Please design the moving half of a hatch hinge; the fixed half exists. Take the middle of the hinge axis as datum. The axis lies across the aircraft, 3.8 mm above the outside of a gently curved polycarbonate skin, and the hatch extends forward from it. The hatch is 443 mm long, 1.5 mm thick and weighs 0.2 kg.

The fixed half has two knuckles of 7 mm diameter, from 11.5 to 23 mm either side of the middle, and a steel pin of 3 mm that is bonded in them. On each knuckle it has a flat stop that reaches 7 mm from the axis. The hatch must open by 115 degrees and rest there: the stops lie in the plane that the axis and the top of your part reach at that angle. A 10 m/s gust on the open hatch gives about 1.5 N m. It sits outside in rain and sun, in plain view. Sixty a year. You can't drill the hatch.

With no holes allowed, the leaf is bonded on, so it wants area and an underside that matches the skin. I sinter it in PA12: the curved underside, cut 0.1 mm clear of the skin for glue, then costs no extra work. It is filled and painted because it shows.

The plate is 46 mm wide and runs from 3.8 to 21 mm ahead of the axis, about 790 mm² of bond. Its top is flat and lies in the axis's plane, so at 115 degrees it meets both stops squarely. At roughly 5.4 mm from the axis, 1.5 N m is 280 N, about 4 MPa on the two contact faces.

The single knuckle is 22.4 mm long, which leaves 0.3 mm at each end. Its bore is 3.3 mm, free on the 3 mm pin. At 7 mm diameter the knuckle clears the skin by 0.3 mm. The neck ahead of it would be the weak place, so a sloping web runs from the knuckle's top onto the plate.

The part in CadQuery (millimetres):

```python
"""Front hatch leaf."""

import math
import cadquery as cq

BOND = 0.1
SEAM = 0.8  # gap round hatches and covers
LIP = 2.0  # upright rim of a skin, above its parting
DRAFT, SKIRT = 2.0, 4.0  # of the forming tools
WING_Z = 516  # chord plane
ROOT_X = 315
JOINT_X = 1215
TIP_X = 2250
PLANFORM = [(ROOT_X, 0, 560), (JOINT_X, 27, 460), (TIP_X, 108, 388)]  # x, leading edge, trailing edge
THICKNESS, CAMBER = 0.12, 0.028
NOSE_Y, TAIL_Y = -862, 945
FUSELAGE = [(NOSE_Y, 0, 394, 394), (-840, 42, 409, 377), (-800, 73, 427, 359), (-735, 101, 456, 337), (-620, 128, 495, 303), (-490, 143, 525, 274), (-340, 149, 549, 258), (-200, 150, 563, 256),
            (-30, 150, 574, 256), (160, 150, 581, 256), (370, 147, 576, 256), (590, 136, 557, 258), (750, 124, 536, 268), (860, 114, 515, 297), (920, 86, 496, 370), (TAIL_Y, 0, 473, 473)]
NOSE_DROOP, TAIL_DROOP, FRONT_KINK, REAR_KINK = 8.2, 6.8, -12, 586  # the chine falls from the wing toward both ends; the deck is parted at each kink
DECK_FULL = 2.1
FRONT_BLEND = (ROOT_X, -200, 165, 200)  # centre and half axes of the root's blends, in plan
REAR_BLEND = (215, 660, 85, 89)
FRONT_HATCH = (120, -500, -55, 28)
HINGE_WIDTH, HINGE_LEAF, KNUCKLE_D, HINGE_PIN, HINGE_RISE = 46, 21, 7, 3, 3.8
FAR = 1200


def sin(degrees):
    return math.sin(math.radians(degrees))


def cos(degrees):
    return math.cos(math.radians(degrees))


def tan(degrees):
    return math.tan(math.radians(degrees))


def mix(a, b, share):
    return a + (b - a) * share


def ease(share):
    share = min(max(share, 0), 1)
    return share * share * (3 - 2 * share)


def steps(a, b, count):
    return [mix(a, b, k / count) for k in range(count + 1)]


def row_at(rows, at, key=lambda v: v):
    """The row at a station, on curves that pass through the given rows and never overshoot them."""
    places = [key(row[0]) for row in rows]
    k = min(max(sum(place <= key(at) for place in places) - 1, 0), len(rows) - 2)
    length = places[k + 1] - places[k]
    t = (key(at) - places[k]) / length

    def slope(j, i):
        rates = [(rows[m + 1][i] - rows[m][i]) / (places[m + 1] - places[m]) for m in (j - 1, j) if 0 <= m < len(rows) - 1]
        return 2 * rates[0] * rates[-1] / (rates[0] + rates[-1]) if rates[0] * rates[-1] > 0 else 0

    return [mix(rows[k][i], rows[k + 1][i], t * t * (3 - 2 * t)) + length * t * (1 - t) * ((1 - t) * slope(k, i) - t * slope(k + 1, i)) for i in range(1, len(rows[0]))]


def bow(angle, full):
    """A point of the unit superellipse: full is 2 for a circle and 4 for a rounded square."""
    radius = (abs(cos(angle)) ** full + abs(sin(angle)) ** full) ** (-1 / full)
    return radius * cos(angle), radius * sin(angle)


def pacing(rows):
    """Mean run along rows of points, so that the sections of a loft share their knots."""
    pace = [0.0]
    for k in range(1, len(rows[0])):
        pace.append(pace[-1] + sum((row[k] - row[k - 1]).Length for row in rows) / len(rows))
    return pace


def inset(grid, depth):
    """The points of a skin that arches upward, moved inward along its normals."""

    def rate(line, k):
        if 0 < k < len(line) - 1:
            before, after = line[k] - line[k - 1], line[k + 1] - line[k]
            return before * (after.Length / before.Length) + after * (before.Length / after.Length)
        way = 1 if k == 0 else -1
        return ((line[k + way] - line[k]).normalized() * 1.5 - (line[k + 2 * way] - line[k + way]).normalized() * 0.5) * way

    columns = list(zip(*grid))
    normals = [[rate(row, j).cross(rate(columns[j], i)).normalized() for j in range(len(row))] for i, row in enumerate(grid)]
    inward = -math.copysign(1, normals[len(grid) // 2][len(grid[0]) // 2].z)
    out = []
    for i, (row, ways) in enumerate(zip(grid, normals)):
        moved = [p + n * (inward * depth) for p, n in zip(row, ways)]
        for end in (0, -1):  # the rim is upright, so its inside lies a whole wall further in
            along = rate(columns[end], i)
            across = cq.Vector(-along.y, along.x, 0).normalized()
            across = across * math.copysign(1, across.dot(row[len(row) // 2] - row[end]))
            short = depth - (moved[end] - row[end]).dot(across)
            for j in range(len(row) // 2):
                k = j if end == 0 else -1 - j
                moved[k] = moved[k] + across * (short * 0.6 ** j)
        out.append(moved)
    return out


def half_thickness(share):
    """NACA four-digit thickness, for a section as thick as it is long."""
    share = min(max(share, 0), 1)
    return 5 * (0.2969 * share ** 0.5 - 0.126 * share - 0.3516 * share ** 2 + 0.2843 * share ** 3 - 0.1036 * share ** 4)


def camber(share):
    return CAMBER * (1 - ((share - 0.4) / (0.4 if share < 0.4 else 0.6)) ** 2)


def wing_height(share, chord):
    return LIP + chord * (camber(share) + (THICKNESS - 2 * LIP / chord) * half_thickness(share))


def wing_edges(x):
    """Leading and trailing edge at x."""
    a, b = PLANFORM[:2] if x <= JOINT_X else PLANFORM[1:]
    return [mix(a[i], b[i], (x - a[0]) / (b[0] - a[0])) for i in (1, 2)]


def chine(y):
    """Height of the fuselage's widest line."""
    return WING_Z + min(y - FRONT_KINK, 0) * tan(NOSE_DROOP) - max(y - REAR_KINK, 0) * tan(TAIL_DROOP)


def fuselage_angle(y):
    return math.degrees(math.acos(1 - 2 * (y - NOSE_Y) / (TAIL_Y - NOSE_Y)))


def fuselage_y(angle):
    return mix(NOSE_Y, TAIL_Y, (1 - cos(angle)) / 2)


def fuselage_row(y):
    return row_at(FUSELAGE, y, fuselage_angle)


def stub_height(x, y):
    """The wing's surface carried inboard round the root's blends."""
    (fx, fy, fa, fb), (rx, ry, ra, rb) = FRONT_BLEND, REAR_BLEND
    front, back = wing_edges(x)
    ahead = y - front if x >= fx else math.hypot((fx - x) * fb / fa, y - fy) - fb
    behind = back - y if x >= rx else math.hypot((rx - x) * rb / ra, ry - y) - ry + wing_edges(rx)[1]
    ahead, behind = max(ahead, 0), max(behind, 0)
    return chine(y) + wing_height(ahead / (ahead + behind), ahead + behind)


def deck_section(spine, x, y, winged):
    """From the rim at (x, y) over the spine to the other rim. In plan it bends toward the wing's edges; winged is 0 on the plain body and 1 on the wing."""
    crown = lambda at: fuselage_row(at)[1]
    points = []
    for angle in steps(0, 180, 28):
        u, v = bow(angle, mix(DECK_FULL, 2, winged))
        px, py = u * x, mix(spine, y, u * u)
        body = mix(chine(y) + LIP, crown(spine) + LIP * ease(1 - x / 60), v)
        wing = mix(crown(py), stub_height(abs(px), py), ease(abs(px) / min(x, 230))) if winged else body
        points.append(cq.Vector(px, py, mix(body, wing, winged)))
    return points


def deck_grid():
    """The back of the fuselage with both wing stubs."""
    (fx, fy, fa, fb), (rx, ry, ra, rb) = FRONT_BLEND, REAR_BLEND
    plain = lambda angles: [(y, fuselage_row(y)[0], y, 0) for y in map(fuselage_y, angles)]
    stations = plain([2, 4.5, 8, 12, 17, *steps(23, fuselage_angle(fy - 50), 8)])
    stations += [(fy + fb * sin(a) + 140 * (a / 90) ** 2, fx - fa * cos(a), fy + fb * sin(a), ease(a / 55)) for a in steps(0, 90, 7)]
    for spine, x, t in ((160, 352, 0), (180, 388, 0.02), (202, 418, 0.1), (226, 436, 0.22), (252, 444, 0.35), (280, 446, 0.48), (308, 444, 0.61), (334, 436, 0.74), (358, 420, 0.87), (380, 395, 0.97), (402, 360, 1), (424, 322, 1), (446, 285, 1), (468, 249, 1)):
        stations.append((spine, x, mix(*wing_edges(x), (1 - cos(180 * t)) / 2), 1))
    depth = ry - wing_edges(rx)[1]
    stations += [(ry - depth * cos(a) - 80 * (1 - a / 90) ** 2, rx - ra * depth / rb * sin(a), ry - depth * cos(a), ease((90 - a) / 75)) for a in steps(0, 90, 4)]
    stations += plain([*steps(fuselage_angle(ry + 40), 168, 5), 172, 175.5, 178])
    return [deck_section(*station) for station in stations]


def deck_plug(depth=0.0):
    """The solid under the deck's skin, smaller by depth all round. It reaches a little past the parting."""
    grid = deck_grid()
    sections, pace = [], pacing(grid)
    for k, (drawn, row) in enumerate(zip(grid, inset(grid, depth) if depth else grid)):
        across = (drawn[0] - drawn[-1]).normalized()
        if k in (0, len(grid) - 1):  # the ends stay flat
            normal = across.cross(cq.Vector(0, 0, -1)).normalized()
            station = sum(p.dot(normal) for p in row) / len(row)
            row = [p + normal * (station - p.dot(normal)) for p in row]
        flare = across * (tan(DRAFT) * SKIRT)
        feet = [row[-1] - flare, cq.Vector(0, row[len(row) // 2].y, 0), row[0] + flare]
        feet = [cq.Vector(p.x, p.y, chine(p.y) - SKIRT - depth) for p in feet]
        sections.append(cq.Wire.assembleEdges([
            cq.Edge.makeSpline(row, parameters=pace),
            cq.Edge.makeLine(row[-1], feet[0]),
            cq.Edge.makeSpline(feet),
            cq.Edge.makeLine(feet[-1], row[0]),
        ]))
    return cq.Solid.makeLoft(sections)


def on_deck(x, y):
    """The place on the deck's skin above (x, y), z outward."""
    solid = deck_plug()
    ray = cq.Edge.makeLine(cq.Vector(x, y, 0), cq.Vector(x, y, FAR))
    at = cq.Vector(x, y, max(v.Z for v in ray.intersect(solid).Vertices()))
    spot = cq.Vertex.makeVertex(*at.toTuple())
    skin = min(solid.Faces(), key=lambda face: face.distance(spot))
    normal = skin.normalAt(at)
    normal = normal * math.copysign(1, normal.z)
    x_dir = cq.Vector(1, 0, 0) - normal * normal.x
    return cq.Location(cq.Plane(origin=at, xDir=x_dir, normal=normal))


# On the hinge's axis, with the hatch toward -y.
hinge_place = on_deck(0, FRONT_HATCH[2] - SEAM / 2) * cq.Location(cq.Vector(0, 0, HINGE_RISE))

middle, radius = HINGE_WIDTH / 4, KNUCKLE_D / 2
near = radius + 0.3
leaf = (
    cq.Workplane("XY", origin=(0, -(near + HINGE_LEAF) / 2, 0))
    .rect(HINGE_WIDTH, HINGE_LEAF - near)
    .extrude(-8)
    .edges("|Z")
    .fillet(1.5)
)

width = 2 * (middle - 0.3)
side = cq.Workplane("YZ", origin=(0.3 - middle, 0, 0))
barrel = side.circle(radius).extrude(width)
neck = side.polyline([(0, 0), (-radius - 3, 0), (-radius - 3, -radius + 0.4), (0, -radius + 0.4)]).close().extrude(width)
web = side.polyline([(0, 0), (-0.3 * radius, 0.9 * radius), (-4 * radius, 0)]).close().extrude(width)  # stiffens the neck
pin = side.circle(HINGE_PIN / 2 + 0.15).extrude(width)
knuckle = barrel.union(neck).union(web).cut(pin)

result = leaf.union(knuckle).cut(cq.Workplane(obj=deck_plug(-BOND).moved(hinge_place.inverse)))
```
